Leads, 8.5 mm across as a bundle, run through a robot joint whose hollow motor shaft, 14 mm bore, spins at up to 3,000 rpm. They need a still lining that turns only with the joint's output. Measured along the axis from the underside of the output's floor, that floor is 5 mm thick and has a 12.04 mm bore to hold the lining. The shaft runs from 6 to 90. Inside its far end, from 82 to 90, a PTFE-lined bush of 12.08 bore steadies the lining. A magnetic encoder ring, 12.04 bore, must sit on it from 90.5 to 92.5 and show the output's angle. A circuit board begins at 94. 450 are needed a year.

Floor, bush and encoder ring all ask for 12 mm outside, which leaves 1 mm of air to the spinning shaft. With a 1 mm wall the bore is 10, so an 8.5 mm bundle passes without being pinched.

I use precision stainless tube, cut to 92.5 mm. It starts flush with the floor's underside and ends flush with the encoder ring, 1.5 mm short of the board. It is bonded into the floor, and the ring is bonded to its other end.

The bush slides on the tube at about 1.9 m/s, so the surface must be hard and smooth; aluminium would score and plastic would sag over this length. Type 304, if annealed after drawing, is also nearly non-magnetic and hardly disturbs the encoder's field, as plain steel would. Tube as drawn may be 0.08 mm over size, which would not enter the 12.04 bores and would bind in the bush. So I order it annealed and centreless ground to 12 h9, 11.957 to 12.000, which leaves 0.08 to 0.12 mm of play in the bush. It then comes with the diameter and finish, and cutting and deburring, which protects the leads, are the only work.

CAD program (CadQuery, mm):

```python
"""Large cable tube. It starts at z = -1, the underside of the output's floor, from which the brief measures; z = 0 is the housing's face."""

import cadquery as cq

CUP_DEPTH = 12
CUP_FLOOR = 5
CUP_RIM_Z = -13  # the rim of the output cup, from the housing's face
HAT_T = 3
CARRIER_RIM = 3

spline_t = 8
roller_w = 14
tube = (12, 1)
bearing = (32, 7, 23.8)
stator = (60, 36, 20)
pillar = 26

spline_z = CUP_RIM_Z + CUP_DEPTH + CUP_FLOOR
roller_z = spline_z + spline_t
hat_z = roller_z + roller_w + 1
seat_z = hat_z + HAT_T
front_z = seat_z + 1.5
stator_z = front_z + bearing[1] + 3.5
carrier_z = stator_z + stator[2] + 2
board_z = carrier_z + CARRIER_RIM + pillar
ring_z = board_z - 1.5

outside = tube[0]
inside = tube[0] - 2 * tube[1]
z0 = CUP_RIM_Z + CUP_DEPTH
z1 = ring_z

result = (
    cq.Workplane("XY", origin=(0, 0, z0))
    .circle(outside / 2)
    .circle(inside / 2)
    .extrude(z1 - z0)
)
```
